An 8 x 22 x 7 mm ball bearing at the foot of a 60,000 rpm pump shaft must float in four rubber rings of 1.5 mm cord, two round it and one at each end. Its holder, one for each of 300 pumps a year, mounts from below on a face in a 50 mm sump (four M3 on a 41 mm circle); from that face up, the body has a 32 mm bore for 8 mm and then 36 mm, the bearing lies from -2.8 to 4.2 mm, and a motor of 21.5 mm bore starts at 30 mm, with loose leads under it and a 20 mm magnet on the 12 mm shaft from 33 mm. Oil spun up through the bearing must return through a closing plate at -4 mm, which has two opposite holes on a 28.2 mm circle, midway between the screws, and air in the sump must escape during pump-down.

Rubber should carry the bearing, never metal. The pocket is therefore 22.3 mm wide, 0.15 mm clear all round, and two grooves leave 1.2 mm for the 1.5 mm cord, a 20% squeeze. Its depth of 9.4 mm is the bearing plus 1.2 mm for a rubber ring at each end.

I turn the holder from 6061 aluminium, with pocket and 31.97 mm pilot on one axis, since the pilot sets where the shaft runs.

Oil that leaves the top of the bearing is caught by a gutter 20 mm across. A 2.5 mm cross hole takes it to two 2 mm drains, which lead down to the plate's holes. The cross hole's outer ends lie half above the body's 32 mm bore, so air from the sump can escape through them too.

A tube, 19 mm outside and 16 mm inside, reaches 1.5 mm into the motor and keeps the leads off the shaft. It ends 1.5 mm below the magnet.

CAD program (build123d, mm):

```python
"""Bearing holder, upright; z = 0 is its underside, 4 mm below the sump face from which the brief measures."""

from math import cos, radians, sin
from build123d import *

def steps(z, *lands):
    """Lathe profile [(diameter, z), ...] from z upward; each land is (diameter, z at which it ends)."""
    starts = [z] + [end for _, end in lands]
    return [p for start, (d, end) in zip(starts, lands) for p in ((d, start), (d, end))]


CLEAR = {3: 3.4, 4: 4.5, 8: 9, 10: 11}  # clearance holes
SEAT_D = 32
HOLDER_PCD = 41
BEARING = (8, 22, 7)
DAMPER_ROOM = 1.2
DAMPER_W = 2
DAMPER_ZS = (3, 6.4)
HOLDER_D = 49
HOLDER_T = 4
HOLDER_H = 15
LIP_D = 16
GUARD_D, GUARD_H = 19, 35.5  # a tube up into the motor keeps the leads off the shaft
GUTTER_D, GUTTER_Z, GUTTER_W = 20, 12.5, 2  # catches the oil that leaves the bearing
DRAIN_D, DRAIN_PCD, CROSS_D, CROSS_Z = 2, 28.2, 2.5, 12  # two drains lead it down to the closing plate's holes, and let the sump breathe
HOLDER_OUT = steps(0, (HOLDER_D, HOLDER_T), (SEAT_D - 0.03, HOLDER_H - 0.8)) + [(SEAT_D - 1, HOLDER_H)] + steps(HOLDER_H, (GUARD_D, GUARD_H))
HOLDER_IN = steps(0, (BEARING[1] + 0.3, BEARING[2] + 2 * DAMPER_ROOM), (LIP_D, GUARD_H))
DOWN = (Align.CENTER, Align.CENTER, Align.MAX)


def section(outside, inside=None):
    """Half section between two lathe profiles."""
    inside = inside or [(0, outside[0][1]), (0, outside[-1][1])]
    with BuildSketch(Plane.XZ) as half:
        Polygon(*[(d / 2, z) for d, z in outside + inside[::-1]], align=None)
    return half.sketch


def side(angle, r, z):
    """Plane that looks outward at this direction, radius and height; its y is up."""
    c, s = cos(radians(angle)), sin(radians(angle))
    return Plane((r * c, r * s, z), x_dir=(-s, c, 0), z_dir=(c, s, 0))


def under(z):
    """Plane that looks down at this height."""
    return Plane((0, 0, z), x_dir=(1, 0, 0), z_dir=(0, 0, -1))


def circle(pcd, n=4, start=45):
    return [(pcd / 2 * cos(radians(start + 360 * i / n)), pcd / 2 * sin(radians(start + 360 * i / n))) for i in range(n)]


def bore(plane, d, depth, points=((0, 0),)):
    with Locations(plane), Locations(*points):
        Cylinder(d / 2, depth, align=DOWN, mode=Mode.SUBTRACT)


def groove(d0, d1, z, width):
    """Square groove between two diameters, centred on z."""
    revolve(section(steps(z - width / 2, (d1, z + width / 2)), steps(z - width / 2, (d0, z + width / 2))), Axis.Z, mode=Mode.SUBTRACT)


DRAINS = circle(DRAIN_PCD, 2, 90)

with BuildPart() as holder:
    revolve(section(HOLDER_OUT, HOLDER_IN), Axis.Z)
    for z in DAMPER_ZS:
        groove(BEARING[1], BEARING[1] + 2 * DAMPER_ROOM, z, DAMPER_W)
    groove(LIP_D, GUTTER_D, GUTTER_Z, GUTTER_W)
    bore(side(90, SEAT_D / 2, CROSS_Z), CROSS_D, SEAT_D)
    bore(under(0), DRAIN_D, CROSS_Z, DRAINS)
    bore(under(0), CLEAR[3], HOLDER_T, circle(HOLDER_PCD))

result = holder.part
```
